A bracket carries a swinging load arm on two level beams. This part ties the beams together between the arm and the post.

- Beams: 150 mm square steel tube, axes 400 mm apart, so 250 mm clear between their faces. The part is joined to both for good.
- Load: the arm can tip the beams sideways with about 4 kNm, which is an up-and-down pair of 10 kN. Assume that the tie takes all of it.
- Its top lies level with the beams' tops. It carries a clip for a mains cable, held by one M6 screw 15 mm to one side of the middle. The inside can't be reached afterwards.
- Indoor factory air; the whole bracket is painted.
- 150 a year.

The tie must fill a 250 mm gap and resist one beam rising while the other falls. I use the beams' own section, 150 × 150 × 4 mm in S235, so the shop saws one stock size and the tops line up without packing. It is cut square to 250 mm and welded at both ends.

At each end the bending is 10 kN × 125 mm = 1.25 kNm. The section modulus is about 108 cm³, so the stress is 12 MPa.

A 4 mm wall is thin for an M6 thread and the inside is closed, so the clip's screw goes into a blind rivet nut. Its 9 mm hole is drilled in the top wall, 110 mm from one end. The same hole lets hot air out while the ends are welded, and the nut goes in after that. The sawn edges are broken by 0.3 mm.

The part in build123d (millimetres):

```python
"""Stand cross tube; z runs from one beam's face to the other's, and y points up."""

from build123d import *

EDGE_BREAK = 0.3  # on the outer edges of the sawn ends
NUT_HOLE = 9
STAND_TUBE, STAND_WALL, STAND_Y = 150, 4, 200
MAINS_CLIP_Y = 15
X, Y, Z = Vector(1, 0, 0), Vector(0, 1, 0), Vector(0, 0, 1)
CUT = Mode.SUBTRACT


def frame(origin=(0, 0, 0), z=Z, x=None):
    """A place with its own z and x."""
    return Location(Plane(origin, x_dir=x or (Y if abs(z.X) > 0.9 else X), z_dir=z))


def slab(width, height, z0, z1, radius=0, at=(0, 0), mode=Mode.ADD):
    """A rectangle with rounded corners, extruded from z0 to z1."""
    with BuildSketch(Plane((*at, z0))) as sketch:
        RectangleRounded(width, height, radius) if radius else Rectangle(width, height)
    extrude(sketch.sketch, z1 - z0, mode=mode)


def boss(diameter, start, way, length, mode=Mode.ADD):
    with Locations(frame(start, way)):
        Cylinder(diameter / 2, length, align=(Align.CENTER, Align.CENTER, Align.MIN), mode=mode)


def bore(diameter, start, way, depth):
    boss(diameter, start, way, depth, CUT)


def box_tube(width, height, wall, z0, z1):
    """EN 10219 hollow section along z; the sawn ends are broken by hand."""
    slab(width, height, z0, z1, 2 * wall)
    chamfer(edges().filter_by(Plane.XY), EDGE_BREAK)
    slab(width - 2 * wall, height - 2 * wall, z0, z1, wall, mode=CUT)


with BuildPart() as p:
    box_tube(STAND_TUBE, STAND_TUBE, STAND_WALL, 0, 2 * STAND_Y - STAND_TUBE)
    bore(NUT_HOLE, (0, STAND_TUBE / 2, STAND_Y - STAND_TUBE / 2 - MAINS_CLIP_Y), -Y, STAND_WALL)  # vent, then the mains clip's nut

result = p.part
```
